- Closes the battery opening in the floor of a delivery robot and carries the battery, which is lowered with it for exchange.
- Datum: the middle of the opening, at the underside of the floor plate, 31 mm above the ground.
- Opening: 108 wide by 204 long, with a recess 64 wide that runs out to 245 long.
- Floor plate: four M5 threads at 44 across and 111 along, either way.
- Battery: 104 x 196 x 120 mm, 4.4 kg. A strap over it, 60 wide and 241 long over its feet, has four 4.5 mm holes in its 2 mm feet, at 16 across and 111 along.
- Nothing, screw heads included, may hang lower than 20 mm above the ground.
- One technician, working from below with a hex key. 800 a year.

A flat plate is enough, because the battery can stand on it and the strap's feet fit up through the recess. I cut it from 4 mm mild steel, 108 x 247 mm, with 8 mm corners, and powder coat it.

The load alone would allow thinner sheet: 43 N on a span of 222 mm gives at most 2.4 N m, or 8 N/mm². The thread sets the thickness. The strap's M4 screws go into tapped holes in the hatch, and 4 mm gives them one diameter of grip with no nuts underneath to catch on a sill.

Four 5.5 mm holes take the M5 screws into the floor plate. Their button heads end 24 mm above the ground. All eight holes lie on two lines beyond the battery's ends, so battery, strap and hatch are joined on the bench and go in as one.

CAD program (CadQuery, mm):

```python
"""Battery hatch. Its underside is at z = 0, 4 mm below the datum; its top face meets the floor plate."""

import cadquery as cq

MID_SHEET = 4
LIGHT_SHEET = 2
BATTERY = (104, 196, 120)
STRAP_FOOT = 20
STRAP_SCREW = (16, 111)
HATCH_SCREW = (44, 111)
STRAP_SPAN = BATTERY[1] + 1
CLEAR = {3: 3.4, 4: 4.5, 5: 5.5, 6: 6.6, 8: 9}
SIDES = (1, -1)


def mirrored(*points):
    """Points and their images in both axes."""
    return sorted({(i * x, j * y) for x, y in points for i in SIDES for j in SIDES})


HATCH_W, HATCH_L = BATTERY[0] + 4, STRAP_SPAN + 2 * (LIGHT_SHEET + STRAP_FOOT) + 4

hatch = (
    cq.Workplane("XY")
    .box(HATCH_W, HATCH_L + 2, MID_SHEET, centered=(True, True, False))
    .edges("|Z")
    .fillet(8)
)
for d, points in ((CLEAR[5], mirrored(HATCH_SCREW)), (4, mirrored(STRAP_SCREW))):
    hatch = hatch.faces(">Z").workplane(origin=(0, 0, 0)).pushPoints(points).hole(d)

result = hatch
```
